The hand lever of a potato press turns on a fixed pivot and drives two links. Positions are for the closed press, forward and up from the pivot.

- Pivot: an 8 mm bolt shoulder between cheeks 17.1 mm apart.
- Link pin: 71.4 mm forward, 45.3 mm up; an 8 mm tube between links 10.5 mm apart, which run forward from it and rise at 6°.
- Grip: a separate tube, 22 mm outside, 18 mm bore, mouth opened to 20.6 mm. Its end sits 173.5 mm forward and 151.6 mm up, and it rises forward at 15°. A 4 mm cross pin enters it 22 mm from that end.
- A frame sill lies 37.5 to 50.5 mm forward, its top 22.5 mm up; the lever must clear it.
- Load: 150 N at the grip's far end, 163 mm from its seat, with the links blocked.
- Washing, salt, knocks. Volume: 30,000 a year. The whole press should stay light.

On the grip's side, the bending is worst at the link pin: 150 N at 304 mm makes 46 N·m. An I section in die-cast A380 carries it with little mass. It is 19.3 mm deep, with a 7 mm web, a 13 mm upper flange and a 9.8 mm lower one. Its section modulus is about 550 mm³ at the lower edge, so the stress is near 83 MPa, about half the alloy's yield. On the pivot's side, the links' push of 1.5 kN, of which 1.2 kN runs along the shank, 18.5 mm off its line, raises the bending at the pin to 68 N·m, but there a lug and gusset deepen the section and the stress stays lower.

The shank leaves the pivot at 45°, which takes it over the sill, and bends 30° at a wide knee into the grip's line. Below it, a lug with a gusset reaches the link pin. The lug is 10 mm wide at its eye and the hub 16.2 mm, so both turn freely between their neighbours. Both holes are 8.2 mm.

For the grip there is a 26 mm collar and a spigot, 17.7 × 40 mm, left as cast; the 0.3 mm of play takes glue. It is cored to keep the casting sound and has a 1.5 mm root radius. At the root, where the core has narrowed to 7.4 mm, 24.5 N·m gives about 46 MPa.

The part in CadQuery (millimetres):

```python
"""Lever."""

from math import atan, cos, radians, sin, tan
import cadquery as cq

DRAFT = 1.5
CORE_DRAFT = 3
EYE_T = 10
EYE_D = 15
SHANK = 203
NECK = 31
KNEE = 30
KNEE_R = 55
LEVER_TOP, LEVER_BOTTOM, LEVER_WEB, BEAD_W, BEAD_H, LOWER_W, LOWER_H = 11.3, -8, 7, 13, 5.3, 9.8, 3
CRANK_ALONG, CRANK_OFF, CRANK_BLEND, COLLAR_D, COLLAR_T = 82.5, 18.5, 6, 26, 4
FLUTE_W, FLUTE_DEEP, FLUTES = 4, 0.6, [(24, 62), (97, 135), (167, 212)]  # along the lever from its pivot
MARK_D, MARK_DEEP, MARKS = 6, 0.3, [80, 150, 221]  # seats of the ejector pins
HUB_D, HEEL_DROP, HUB_T, HUB_BOSS_D, HUB_BOSS_T, GATE_FLAT, GUSSET_FROM = 20.4, 1.3, 13.3, 14, 16.2, 0.6, 41
SPIGOT_D, SPIGOT_L, SPIGOT_R, SPIGOT_CORE = 17.7, 40, 1.5, 9.5  # as cast, with a radius at its root
GRIP_MOUTH = 20.6
GRIP_PIN_AT = 22
PIN_HOLE = 8.2
GRIP_PIN_D = 4
CRANK = cq.Plane((0, 0, 0), (cos(radians(KNEE)), sin(radians(KNEE)), 0), (0, 0, 1))  # X from the pivot to the knee
KNEE_AT = CRANK.toWorldCoords((SHANK, 0, 0))
COLLAR_AT = KNEE_AT + cq.Vector(NECK, 0, 0)
HEEL_AT = CRANK.toWorldCoords((0, -HEEL_DROP, 0))
SPINE = cq.Plane(HEEL_AT, KNEE_AT - HEEL_AT, (0, 0, 1))  # X along the straight part of the spine
BEND = radians(KNEE) + atan(HEEL_DROP / SHANK)
SETBACK = KNEE_R * tan(BEND / 2)
BEND_FROM = (KNEE_AT - HEEL_AT).Length - SETBACK
BEND_TO = BEND_FROM + KNEE_R * BEND


def slope(angle):
    return tan(radians(angle))


def on_spine(at, off=0):
    """The point at a length along the spine and off to its upper side, in the SPINE plane."""
    turn = min(max(at - BEND_FROM, 0) / KNEE_R, BEND)
    ahead = at - BEND_FROM - turn * KNEE_R
    r = KNEE_R + off
    return (BEND_FROM + r * sin(turn) + ahead * cos(turn), r * cos(turn) - KNEE_R - ahead * sin(turn))


def spigot():
    """The collar and the grip's spigot, along X; the grip seats on the collar's face."""
    r, rim = SPIGOT_D / 2, COLLAR_D / 2
    edge, root = [((GRIP_MOUTH / 2 - at) * slope(CORE_DRAFT), at) for at in (rim - 0.6, r)]
    section = (
        cq.Sketch()
        .polygon([(-COLLAR_T - 0.6, 0), (-COLLAR_T, rim - 1), (1 - COLLAR_T, rim), (-0.7, rim), edge, root,
                  (SPIGOT_L - 1, r), (SPIGOT_L, r - 1), (SPIGOT_L, 0), (-COLLAR_T - 0.6, 0)])
        .vertices(cq.selectors.NearestToPointSelector((root[0], root[1], 0)))
        .fillet(SPIGOT_R)
    )
    return cq.Workplane("XY", origin=COLLAR_AT.toTuple()).placeSketch(section).revolve(360, (0, 0, 0), (1, 0, 0))


def beam():
    """The beaded section swept along the spine."""
    top, bottom, bead, web, lower = LEVER_TOP, LEVER_BOTTOM, BEAD_W / 2, LEVER_WEB / 2, LOWER_W / 2
    half = [(top, 0), (top - 0.3, bead), (top - BEAD_H + 0.3, bead), (top - BEAD_H, web), (bottom + LOWER_H, web),
            (bottom + LOWER_H - 0.5, lower), (bottom + 0.2, lower), (bottom, 0)]
    section = cq.Sketch().polygon(half + [(x, -y) for x, y in half[-2:0:-1]] + half[:1])
    for (x, y), radius in zip(half[1:-1], [2.8, 1.5, 0.8, 0.5, 0.5, 1]):
        for side in (-1, 1):
            corner = cq.selectors.NearestToPointSelector((x, side * y, 0))
            section = section.reset().vertices(corner).fillet(radius)
    path = (
        cq.Workplane(SPINE)
        .moveTo(0, 0)
        .lineTo(*on_spine(BEND_FROM))
        .tangentArcPoint(on_spine(BEND_TO), relative=False)
        .lineTo(*on_spine(BEND_TO + NECK - 1 - SETBACK))
        .wire()
    )
    return cq.Workplane(cq.Plane(HEEL_AT, SPINE.yDir, SPINE.xDir)).placeSketch(section.reset()).sweep(path)


def bosses():
    """The hub, the crank's lug and its eye, drafted both ways from the parting plane."""
    bottom, web, eye_r = LEVER_BOTTOM, LEVER_WEB / 2, EYE_D / 2
    hub = cq.Workplane("XY").circle(HUB_D / 2).extrude(HUB_T / 2, taper=CORE_DRAFT)
    hub = hub.intersect(  # a flat for the gate
        cq.Workplane("XY")
        .moveTo(0, GATE_FLAT + HUB_D / 2)
        .rect(2 * HUB_D, 2 * HUB_D)
        .extrude(HUB_T / 2, taper=CORE_DRAFT)
    )
    hub_boss = cq.Workplane("XY").circle(HUB_BOSS_D / 2).extrude(HUB_BOSS_T / 2, taper=CORE_DRAFT)
    boss = (
        cq.Workplane(CRANK)
        .moveTo(CRANK_ALONG, -CRANK_OFF)
        .circle(eye_r - 1)
        .extrude(EYE_T / 2, taper=CORE_DRAFT)
    )
    foot = bottom - HEEL_DROP / 3
    left, right = CRANK_ALONG - eye_r, CRANK_ALONG + eye_r
    lug = (
        cq.Workplane(CRANK)
        .moveTo(left, foot - bottom / 2)
        .lineTo(left, -CRANK_OFF)
        .threePointArc((CRANK_ALONG, -CRANK_OFF - eye_r), (right, -CRANK_OFF))
        .lineTo(right, foot - CRANK_BLEND)
        .tangentArcPoint((right + CRANK_BLEND, foot), relative=False)
        .lineTo(right + 1.5 * CRANK_BLEND, foot)
        .lineTo(right + 1.5 * CRANK_BLEND, foot - bottom / 2)
        .close()
        .extrude(web, taper=CORE_DRAFT)
    )
    gusset = (
        cq.Workplane(CRANK)
        .polyline([(GUSSET_FROM, bottom), (CRANK_ALONG - EYE_D / 4, 1 - CRANK_OFF - EYE_D / 2), (CRANK_ALONG, bottom)])
        .close()
        .extrude(web, taper=CORE_DRAFT)
    )
    half = hub.union(hub_boss).union(lug).union(gusset).union(boss)
    return half.union(half.mirror("XY"))


def flutes():
    """The flutes in the web's +Z face."""
    *straight, (start, end) = FLUTES
    side = FLUTE_W / 2
    middle = (BEND_FROM + end) / 2
    sketch = cq.Workplane(SPINE).workplane(offset=LEVER_WEB / 2 - FLUTE_DEEP)
    for first, last in straight:
        sketch = sketch.moveTo((first + last) / 2, 0).slot2D(last - first + FLUTE_W, FLUTE_W)
    return (
        sketch.moveTo(*on_spine(start, side))
        .lineTo(*on_spine(BEND_FROM, side))
        .threePointArc(on_spine(middle, side), on_spine(end, side))
        .tangentArcPoint(on_spine(end, -side), relative=False)
        .threePointArc(on_spine(middle, -side), on_spine(BEND_FROM, -side))
        .lineTo(*on_spine(start, -side))
        .tangentArcPoint(on_spine(start, side), relative=False)
        .close()
        .extrude(FLUTE_DEEP)
    )


def lever_casting():
    """The pivot is its origin, X points along the grip and Z across."""
    marks = (
        cq.Workplane(SPINE)
        .workplane(offset=-LEVER_WEB / 2)
        .pushPoints([on_spine(at) for at in MARKS])
        .circle(MARK_D / 2)
        .extrude(MARK_DEEP, both=True)
    )
    grooves = flutes()
    return beam().union(bosses()).union(spigot()).cut(grooves).cut(grooves.mirror("XY")).cut(marks)


def spigot_core():
    return cq.Workplane(obj=cq.Solid.makeCone(
        SPIGOT_CORE / 2 - SPIGOT_L * slope(DRAFT), SPIGOT_CORE / 2 + slope(DRAFT), SPIGOT_L + 1,
        pnt=COLLAR_AT, dir=cq.Vector(1, 0, 0),
    ))


grip_pin = (
    cq.Workplane("XY")
    .moveTo(COLLAR_AT.x + GRIP_PIN_AT, COLLAR_AT.y)
    .circle(GRIP_PIN_D / 2)
    .extrude(SPIGOT_D, both=True)
)
pins = (
    cq.Workplane(CRANK)
    .pushPoints([(0, 0), (CRANK_ALONG, -CRANK_OFF)])
    .circle(PIN_HOLE / 2)
    .extrude(HUB_BOSS_T, both=True)
)

result = lever_casting().cut(spigot_core()).cut(grip_pin).cut(pins)
```
